This part joins a pusher motor to the foam tail of a drone. Datum: the motor's rear face, on the shaft's axis; distances run forward.

- The tail ends at 16 mm. A round tunnel, 50 mm in diameter, runs on into it.
- Motor: 43 mm in diameter, 46 mm long, its outer can turning. It must come out rearward for service.
- The motor hangs on a metal disc, 74 mm across, which lies against this part at 0. Four 2.9 mm tapping screws on a 60 mm circle, at 45 degrees to level, reach 10.5 mm in.
- An air duct in the tail, 66 mm wide and 22 mm high, level with the shaft, must stay open to the disc. The motor leads use it too.
- Loads: 0.7 N m, 25 N thrust forward, 27 N rearward at launch.
- Motor heat and desert sun. Four a year.

Heat decides the plastic: ASA keeps its strength in motor heat and strong sun better than PETG. The part is printed solid on its rear face, which comes out flat for the disc.

A sleeve, 49.8 mm outside and 47 mm inside, goes 20 mm into the tunnel and is glued there. The motor's can turns inside it with 2 mm to spare and draws out rearward. A collar bridges the 16 mm between tail and disc, tapering from 76 mm to the disc's 74 mm.

The duct's opening cuts the sleeve into an upper and a lower arc. Four bosses, 6.5 mm wide, tie these to the collar and take the disc's screws in 2.3 mm holes, 12 mm deep.

The arcs leave about 2,200 mm² of glue. The torque makes 0.7 / 0.025 = 28 N there, or 0.013 MPa, so the foam is barely loaded.

The part in CadQuery (millimetres):

```python
"""Motor mount."""

import math
import cadquery as cq


def ring(d, count, start=0):
    return [(d / 2 * math.cos(a), d / 2 * math.sin(a)) for a in (math.radians(start + 360 * k / count) for k in range(count))]


TAIL_Y = -783
TUNNEL_R = 25
DUCT = (33, 11)
MOTOR_Y = -799
MOTOR_D = 43
MOUNT_D = 76
PLATE_SCREWS = ring(60, 4, 45)


def revolve_z(profile):
    """The profile is a list of (radius, z)."""
    return cq.Workplane("XZ").polyline(profile).close().revolve(360, (0, 0, 0), (0, 1, 0))


def make_motor_mount():
    """A collar and a sleeve, tied by the four bosses that take the disc's screws.

    z = 0 is the motor's rear face and z runs aft, so distances forward are negative: the tail ends at z = -16.
    MOTOR_Y and TAIL_Y are counted from the drone's nose, forward positive.
    """
    front, bore = MOTOR_Y - TAIL_Y, MOTOR_D / 2 + 2
    collar = revolve_z([(MOUNT_D / 2 - 1, 0), (MOUNT_D / 2, front), (MOUNT_D / 2 - 3, front), (MOUNT_D / 2 - 3, 0)])
    sleeve = revolve_z([(TUNNEL_R - 0.1, 0), (TUNNEL_R - 0.1, front - 19.5), (TUNNEL_R - 0.5, front - 20), (bore, front - 20), (bore, 0)])

    inner, outer = bore + 3.5, MOUNT_D / 2 - 5
    bosses = (
        cq.Workplane("XY")
        .polarArray((inner + outer) / 2, 45, 360, 4)
        .slot2D(outer - inner + 6.5, 6.5)
        .extrude(front)
    )
    duct = cq.Workplane("XY").rect(2 * DUCT[0], 2 * DUCT[1]).extrude(front - 20).edges("|Z").fillet(3)
    screws = cq.Workplane("XY").pushPoints(PLATE_SCREWS).circle(2.3 / 2).extrude(-12)

    return collar.union(bosses).union(sleeve).cut(duct).cut(screws)


result = make_motor_mount()
```
